An inflatable tube, rolled up like a party horn, pushes a small robot through a soft-walled passage. It is made of two layers joined round their edges, and this is the layer that lets the air in. Air enters from a 1.2 mm port, the datum, in a 5 mm wide shoe. Between the shoe and this layer lie a rubber cover, 6 mm wide and 0.1 mm thick, and in the pocket that it makes the return spring, a steel strip 4 mm wide and 0.03 mm thick. Both have a 1.4 mm hole over the port, and all are bonded airtight round it. From 1.2 mm past the port the shoe curves by 52° toward the film's side, with the film at 5.5 mm radius, and it ends 1.5 mm after the curve. Toward the root a sleeve with a slot 2.3 mm wide begins 2.8 mm from the port and is 4.8 mm long. Away from the root the tube must run out at least 70 mm beyond the shoe. At 0.35 bar, with 0.4 as the limit, it should push with 0.8 N after the return spring has taken 0.09 N. It is rolled and unrolled up to once a second, and must coil within 13 mm. Twenty layers a year.

Push comes from width. With 1 mm seams, a film 11 mm wide leaves 9 mm open and gives 0.035 × 9²/π = 0.90 N, or 0.81 N after the spring. One millimetre less would give only 0.71 N before it.

Polyester of a heat-sealable grade, 0.025 mm thick, rolls easily and is strong enough. Blown to 5.7 mm across at 0.4 bar, it carries 0.04 × 2.87/0.025 = 4.6 MPa.

The blank is laser-cut flat, about 88 mm long. Its root is a 2.2 mm tab for the sleeve, which flares to full width before the port, so the air enters where the tube is already wide. The hole is 1.4 mm, a little over the port, to forgive placing by hand. The tip's corners are rounded to 1.2 mm.

It sits in five half turns, from 5.5 down to 3.5 mm radius. The film is never heat-set to that shape; the return spring curls it cold.

The part in build123d (millimetres):

```python
"""Front outer film, as it sits rolled up. The port's middle is at z = 10.6, with the root toward z = 0; the shoe's face is at x = 1.2, and the film lies over it from x = 1.33."""

from build123d import *

EDGE = 0.1
STEM_L = 3
SHOE_X = 1.2
RAMP_Z = 11.8  # the shoe ends in a ramp, which sends the horn to the wall
SPLAY = {"front": 52, "rear": 18}  # degrees by which the ramp turns the horn outward
RAMP_BEND_R = {"front": 5.5, "rear": 3}
PORT_Z = 10.6
FILM_PORT_D = 1.4
TAIL_W, FLARE_L = 2.2, 2  # the tab under the sleeve, which carries no air
SLEEVE_L = 4.8
HORN_W = 11
FILM_T = 0.025
COIL_ON_RAMP, OUTER_FLAT, COIL_FLAT = {"front": 0.2, "rear": 2}, {"front": 0.3, "rear": 1.2}, 0.3  # a rear coil's outer turn stands off behind it
COIL_RADII = {"front": (5.5, 5, 4.5, 4, 3.5), "rear": (6.2, 5.7, 5.1, 4.5, 3.7)}  # half turns, at the plane between the films
TIP_L, TIP_CORNER = 1.5, 1.2
STRIP_W = 4
STRIP_T = 0.03
STRIP_SHORT = 10  # degrees: it ends 2 short of its pocket's tip, and slides 0.6 toward it as the horn unrolls
STRIP_COVER_W = 6
STRIP_COVER_T = 0.1
TAIL_Z, FLARE_Z = STEM_L + EDGE, STEM_L + SLEEVE_L + EDGE
SEAM_X = SHOE_X + STRIP_COVER_T + STRIP_T + FILM_T  # the plane between the films
LAYERS = {
    "inner film": (0, FILM_T, HORN_W, False),
    "outer film": (-FILM_T, FILM_T, HORN_W, True),
    "return strip": (-FILM_T - STRIP_T, STRIP_T, STRIP_W, True),
    "strip cover": (SHOE_X - SEAM_X, STRIP_COVER_T, STRIP_COVER_W, True),
}
CUT = Mode.SUBTRACT
SIDE_VIEW = Plane(origin=(0, 0, 0), x_dir=(0, 0, 1), z_dir=(0, 1, 0))  # along the horn, and away from the axis


def ribbon(start, steps, thickness):
    """The side view of a layer that lies left of a path of straights (length) and bends (angle, radius)."""
    with BuildSketch(SIDE_VIEW) as side:
        with BuildLine():
            ends = []
            for offset in (0, thickness):
                way = Vector(1, 0)
                at = first = Vector(start) + way.rotate(Axis.Z, 90) * offset
                for step in steps:
                    if isinstance(step, tuple):
                        angle, radius = step
                        at = JernArc(at, way, radius - offset * angle / abs(angle), angle) @ 1
                        way = way.rotate(Axis.Z, angle)
                    else:
                        at = Line(at, at + way * step) @ 1
                ends.append((first, at))
            for a, b in zip(*ends):
                Line(a, b)
        make_face()
    return side.sketch


def end_faces(part, width, thickness):
    """Those ends of a layer that have its full width."""
    return part.faces().filter_by(lambda f: abs(f.area - width * thickness) < 1e-6)


def up_the_ramp(end, start_z, offset, run):
    """Along the shoe and up its ramp, so far inside the plane between the films."""
    return [RAMP_Z - start_z, (SPLAY[end], RAMP_BEND_R[end] - offset), run]


def layer_steps(end, layer):
    """A layer's way from its tab to the middle of the coil, on its convex face."""
    offset = LAYERS[layer][0]
    first, *inner, last = [r - offset for r in COIL_RADII[end]]
    turns = [(180, first), OUTER_FLAT[end], *[step for r in inner for step in ((180, r), COIL_FLAT)]]
    tip = [(180 - STRIP_SHORT, last), EDGE] if layer == "return strip" else [(180, last), TIP_L]
    return [*up_the_ramp(end, TAIL_Z, offset, COIL_ON_RAMP[end]), *turns, *tip]


def root_outline(width):
    """Half of a layer's root, as (z, y): its tab, and the flare to its full width."""
    return [(TAIL_Z, TAIL_W / 2), (FLARE_Z, TAIL_W / 2), (FLARE_Z + FLARE_L * (width - TAIL_W) / (HORN_W - TAIL_W), width / 2)]


end = "front"
layer = "outer film"

offset, thickness, width, ported = LAYERS[layer]
side = ribbon((TAIL_Z, SEAM_X + offset), layer_steps(end, layer), thickness)
with BuildPart() as part:
    extrude(side, amount=width / 2, both=True)
    with BuildSketch(Plane.YZ.offset(SEAM_X + offset)):
        Polygon(*[(y, z) for z, y in root_outline(width)][::-1], (width / 2, TAIL_Z), align=None)
        mirror(about=Plane.YZ)
        if ported:
            with Locations((0, PORT_Z)):
                Circle(FILM_PORT_D / 2)
    extrude(amount=thickness, dir=(1, 0, 0), mode=CUT)
    tip = end_faces(part, width, thickness)[0]
    with BuildSketch(Plane(tip.center(), x_dir=tip.normal_at(), z_dir=tip.normal_at().cross(Vector(0, 1, 0)))):
        with Locations((EDGE, 0)):
            Rectangle(TIP_CORNER + EDGE, width + 2 * EDGE, align=(Align.MAX, Align.CENTER))
        RectangleRounded(4 * TIP_CORNER, width, TIP_CORNER, align=(Align.MAX, Align.CENTER), mode=CUT)
    extrude(amount=TIP_CORNER / 4, both=True, mode=CUT)

result = part.part
```
